The front of our drone's camera needs a bright trim that also guards the lens against knocks when the craft is set down nose first. All lengths are from the flat annular face that the trim rests on, measured forward.

The lens rim is 9.3 mm in diameter and ends at 1.5 mm. Around it is a plastic bezel with an 11.32 mm bore, which ends at 1.1 mm. The trim goes in from the front, between the two, and stays for good. It may stand at most 0.5 mm ahead of the lens rim, so that it keeps out of the picture. It sees sun, dust and fingers, and carries no steady load. We build 60,000 cameras a year, one trim on each.

The space is a narrow annulus, so the part is a plain ring, 11.2 mm outside and 9.4 mm inside. That leaves 0.06 mm to the bezel for glue and 0.05 mm to the lens rim, and makes the wall 0.9 mm.

It is 1.8 mm long. Its front is therefore 0.3 mm ahead of the lens rim, inside the 0.5 mm allowed, and a flat surface meets metal before it meets the lens. It also stands 0.7 mm proud of the bezel, so it shows as a separate ring.

Turning from 6061-T6 bar makes both diameters, the front face and the chamfer in one chucking, before the ring is parted off. Clear anodising keeps the metal bright under fingers and weather. The 0.2 mm chamfer takes the sharp edge off the exposed outer corner.

The model, in build123d:

```python
"""Lens ring."""

import functools
import math
from build123d import *

DRAFT = 2
RIB_DRAFT = 0.7
RING_D = 11.2
RING_BORE = 9.4
RING_L = 1.8
RING_CHAMFER = 0.2


def lean(height, degrees=DRAFT):
    return height * math.tan(math.radians(degrees))


def boss(d, z0, z1, places=((0, 0),), draft=RIB_DRAFT, mode=Mode.ADD):
    """Drafted round bosses: d holds at z0, and they narrow toward z1."""
    height, radii = abs(z1 - z0), (d / 2, d / 2 - lean(abs(z1 - z0), draft))
    with Locations(*[(x, y, (z0 + z1) / 2) for x, y in places]):
        if draft:
            Cone(*(radii if z1 > z0 else radii[::-1]), height, mode=mode)
        else:
            Cylinder(d / 2, height, mode=mode)


def bore(d, z0, z1, places=((0, 0),), draft=0):
    boss(d, z0, z1, places, draft, Mode.SUBTRACT)


@functools.cache
def make_lens_ring():
    with BuildPart() as ring:
        boss(RING_D, 0, RING_L, draft=0)
        chamfer(ring.edges().group_by(Axis.Z)[-1], RING_CHAMFER)
        bore(RING_BORE, 0, RING_L)
    return ring.part


result = make_lens_ring()
```
